We need the large spur gear that drives the base reducer of a heavy robot; 300 a year. Take the flange face of the reducer's input sleeve as zero, up as positive. The sleeve offers a pilot of 119.98 mm, 22 mm high, with a 10 mm key, and a 170 mm flange with six M8 threads on a 146 mm circle, the key midway between two of them. The motor pinion has 28 teeth of module 2, stands 168 mm off the axis and spans −1 to +21 mm. The motor peaks at 115 Nm and 4,000 rpm.

The gear goes on after the reducer's fixing screws, which lie partly beneath its rim, and the sleeve's bearings must not take a pressing force. The housing leaves a radius of 150 mm and a height of 28 mm. It runs in grease.

A centre distance of 168 mm with a 28-tooth pinion leaves 140 teeth, 284 mm over the tips and 8 mm short of the housing. The gear sees 115 × 5 = 575 Nm, or 4.1 kN at the teeth. I hob it from 16MnCr5, case harden it and grind it.

A press fit is ruled out, so the 120 mm bore slides over the pilot by hand with 0.02 mm of play. Six M8 screws clamp it: at about 28 kN each, friction holds 6 × 28 × 0.12 × 73 = 1,470 Nm. The keyed joint is a second path.

The rim is 20 mm wide, so the pinion overlaps it by 1 mm at each side and small height errors cost no tooth width. Counterbores 9 mm deep sink the screw heads and leave 11 mm of steel under them. The keyway lies midway between two screws, where the bore's wall is least cut.

The model, in build123d:

```python
"""Centre gear."""

import math
from collections import namedtuple
from build123d import *

LEAD_IN = 0.8
CLEAR = {3: 3.4, 4: 4.5, 5: 5.5, 6: 6.6, 8: 9, 10: 11, 12: 13.5, 16: 17.5, 20: 22, 24: 25}
SINK = {6: 11, 8: 15, 10: 18, 12: 20, 16: 26, 20: 33}
WAY = {"+X": (1, 0, 0), "-X": (-1, 0, 0), "+Y": (0, 1, 0), "-Y": (0, -1, 0), "+Z": (0, 0, 1), "-Z": (0, 0, -1)}


def polar(r, angle):
    return r * math.cos(math.radians(angle)), r * math.sin(math.radians(angle))


def ring(r, count, first=0):
    return [polar(r, first + 360 * k / count) for k in range(count)]


def rect(x0, x1, y0, y1, r=0):
    return [(x0, y0, r), (x1, y0, r), (x1, y1, r), (x0, y1, r)]


def bends(corners, inset=0):
    """For corners (x, y, radius), moved in by inset: where each corner's arc starts, its middle and its end."""
    points = [Vector(c[0], c[1]) for c in corners]
    hand = math.copysign(1, sum(a.cross(b).Z for a, b in zip(points, points[1:] + points[:1])))
    rows = []
    for k, (point, corner) in enumerate(zip(points, corners)):
        a, b = (point - points[k - 1]).normalized(), (points[(k + 1) % len(points)] - point).normalized()
        turn = math.atan2(a.cross(b).Z, a.dot(b))
        point += Vector(0, 0, hand).cross(a + b) * (inset / (1 + a.dot(b)))
        radius = max(corner[2] - inset * math.copysign(1, turn * hand), 0.4) if len(corner) > 2 and corner[2] else 0
        rows.append((point, a, b, abs(turn), radius * math.tan(abs(turn) / 2)))
    room = [min(1, 0.99 * (p[0] - q[0]).length / max(p[4] + q[4], 1e-9)) for p, q in zip(rows, rows[1:] + rows[:1])]
    arcs = []
    for k, (point, a, b, turn, reach) in enumerate(rows):
        reach *= min(room[k - 1], room[k])
        arcs.append((point - a * reach, point + (b - a).normalized() * reach * math.tan(turn / 4) if reach else None, point + b * reach))
    return arcs


def outline(corners, inset=0):
    """The face inside a polygon with rounded corners."""
    arcs, sides = bends(corners, inset), []
    for (start, middle, end), following in zip(arcs, arcs[1:] + arcs[:1]):
        if middle is not None:
            sides.append(Edge.make_three_point_arc(start, middle, end))
        sides.append(Edge.make_line(end, following[0]))
    face = Face(Wire(sides))
    return face if face.normal_at().Z > 0 else outline(corners[::-1], inset)


def point_on(way, level, spot=(0, 0)):
    """A spot on the plane square to way: (y, z) for X, (x, z) for Y, (x, y) for Z."""
    at = list(spot)
    at.insert("XYZ".index(way[1]), level)
    return Vector(*at)


def facing(way, level=0, spot=(0, 0)):
    return Location(Plane(point_on(way, level, spot), x_dir=(0, 1, 0) if way[1] == "X" else (1, 0, 0), z_dir=WAY[way]))


def turned(profile):
    """Corners (r, z, radius) revolved about Z."""
    with BuildPart() as part:
        with BuildSketch(Plane.XZ):
            add(outline(profile))
        revolve(axis=Axis.Z)
    return part.part


def prism(corners, axis, start, end, edge=0):
    """Corners drawn straight along an axis, with a radius round both ends."""
    plane, sign = {"X": (Plane.YZ, 1), "Y": (Plane.XZ, -1), "Z": (Plane.XY, 1)}[axis]
    with BuildPart() as part:
        extrude(plane.offset(sign * start) * outline(corners), amount=end - start, dir=WAY["+" + axis])
        if edge:
            rims = part.edges().group_by(Axis((0, 0, 0), WAY["+" + axis]))
            fillet(rims[0] + rims[-1], edge)
    return part.part


def stairs(start, steps):
    ends = [start] + [z for _, z in steps]
    return [(d / 2, z) for k, (d, _) in enumerate(steps) for z in ends[k:k + 2]]


def stepped(start, outside, inside=None, lead=LEAD_IN):
    """The profile of a turned piece from steps (diameter, end), with a lead-in on every outer corner."""
    return broken(stairs(start, outside) + stairs(start, inside or [(0, outside[-1][1])])[::-1], lead)


def broken(corners, lead=LEAD_IN):
    """A profile with its square outer corners chamfered."""
    points, profile = [Vector(*c) for c in corners], []
    for k, point in enumerate(points):
        a, b = point - points[k - 1], points[(k + 1) % len(points)] - point
        size = min(lead, a.length / 2.5, b.length / 2.5)
        square = point.X > 0 and a.normalized().cross(b.normalized()).Z > 0.999
        profile += [point - a.normalized() * size, point + b.normalized() * size] if square else [point]
    return [(round(p.X, 3), round(p.Y, 3)) for p in profile]


Cut = namedtuple("Cut", "kind way level spots d depth free lead")
CENTRE = [(0, 0)]
ABOVE = 8  # a feature clears this much over its plane


def drilled(way, level, d, depth, spots=CENTRE):
    return Cut("drill", way, level, spots, d, depth, 0, 0)


def sunk(way, level, d, depth, spots=CENTRE):
    return Cut("sink", way, level, spots, d, depth, 0, 0)


def pilot_hole(cut):
    """Diameter and full depth of the drill that goes first."""
    if cut.kind == "tap":
        return cut.d - cut.lead, cut.depth + 3 * cut.lead
    return (cut.d - (0.15 if cut.d < 13 else 0.25), cut.depth + cut.lead) if cut.kind == "ream" else (cut.d, cut.depth)


def cutter(cut):
    """What a feature takes away, standing on its own plane."""
    r, floor = cut.d / 2, -cut.depth
    if cut.kind == "collar":
        return turned([(r, floor), (cut.free / 2, floor), (cut.free / 2, ABOVE), (r - cut.lead, ABOVE), (r - cut.lead, 0), (r, -cut.lead)])
    if cut.kind == "seat" and cut.lead:
        return turned([(0, floor), (r, floor), (r, -cut.lead), (r + cut.lead, 0), (r + cut.lead, ABOVE), (0, ABOVE)])
    if cut.kind in ("face", "seat", "sink"):
        return turned(rect(0, r, floor, ABOVE))
    d, depth = pilot_hole(cut)
    wider = [(d / 2, floor)] * (depth > cut.depth) + [(r, floor)] * (d < cut.d)
    return turned([(0, -depth - 0.3 * d), (d / 2, -depth), *wider, (r, ABOVE), (0, ABOVE)])


def places(cut, lift=0):
    return [facing(cut.way, cut.level, spot) * Pos(0, 0, lift) for spot in cut.spots]


def machine(cuts):
    """Takes the features off the part that is being built."""
    tools = []
    for cut in cuts.values():
        tool = cutter(cut)
        tools += [place * tool for place in places(cut)]
    if tools:
        add(tools, mode=Mode.SUBTRACT)


MODULE, BACKLASH = 2, 0.1
J1_GEAR_TEETH = 140


def flank(module, teeth, backlash, addendum=1):
    """One side of an involute tooth, from root to tip, as (radius, angle from the tooth's middle)."""
    pitch_r = module * teeth / 2
    base, root, tip = pitch_r * math.cos(math.radians(20)), pitch_r - 1.25 * module, pitch_r + addendum * module

    def involute(r):
        angle = math.acos(min(base / r, 1))
        return math.tan(angle) - angle
    half = (math.pi * module / 2 - backlash) / (2 * pitch_r) + involute(pitch_r)
    return [(r, math.degrees(half - involute(r))) for r in ([root, base] if base > root + 0.2 else [root]) + [pitch_r, tip]]


def toothed(module, teeth, backlash=BACKLASH, addendum=1):
    """The face of a spur gear, with a tooth on +X."""
    side, rim = flank(module, teeth, backlash, addendum), []
    for k in range(teeth):
        rising, falling = ([polar(r, 360 * k / teeth + hand * a) for r, a in side] for hand in (-1, 1))
        for points in (rising, falling):
            rim += [Edge.make_line(*points[:2])] * (len(points) > 3) + [Edge.make_three_point_arc(*points[-3:])]
        rim += [Edge.make_line(rising[-1], falling[-1]), Edge.make_line(falling[0], polar(side[0][0], 360 * (k + 1) / teeth - side[0][1]))]
    return Face(Wire(rim))


KEYS = {6: (6, 3.5, 2.8), 8: (7, 4, 3.3), 10: (8, 5, 3.3), 12: (6, 3.9, 2.2), 18: (7, 4.8, 2.3)}  # DIN 6885, the last two in its low form for tubes; by width: height, depth in the shaft, depth in the hub
Gear = namedtuple("Gear", "teeth start end bore key hub length journal recess", defaults=((), ()))  # teeth from start to end on a hub of that length; steps for a bearing on it, and for one in it
J1_GEAR, J1_GEAR_BOLTS = Gear(J1_GEAR_TEETH, 0, 20, 120, 10, 0, 20), ring(73, 6, 30)
J1_GEAR_CUTS = {"bolts": drilled("+Z", J1_GEAR.length, CLEAR[8], J1_GEAR.length + 1, J1_GEAR_BOLTS), "heads": sunk("+Z", J1_GEAR.length, SINK[8], 9, J1_GEAR_BOLTS)}


def gear_blank(gear, bore=None):
    steps = [(gear.hub, gear.start)] * (gear.start > 0) + [(MODULE * (gear.teeth + 2), gear.end)] + (gear.journal or [(gear.hub, gear.length)] * (gear.end < gear.length))
    return stepped(0, steps, [*gear.recess, (bore or gear.bore, gear.length)], 0.5)


def hub_keyway(bore, width, start, end):
    return prism(rect(0, bore / 2 + KEYS[width][2], -width / 2, width / 2), "Z", start, end)


def spur_gear(gear):
    with BuildPart() as part:
        add(turned(gear_blank(gear)))
        with BuildSketch(Plane.XY.offset(gear.start)):
            Circle(MODULE * (gear.teeth + 4) / 2)
            add(toothed(MODULE, gear.teeth), mode=Mode.SUBTRACT)
        extrude(amount=gear.end - gear.start, mode=Mode.SUBTRACT)
        add(hub_keyway(gear.bore, gear.key, 0, gear.length), mode=Mode.SUBTRACT)
    return part.part


blank = spur_gear(J1_GEAR)
cuts = J1_GEAR_CUTS

with BuildPart() as part:
    add(blank)
    machine(cuts)

result = part.part
```
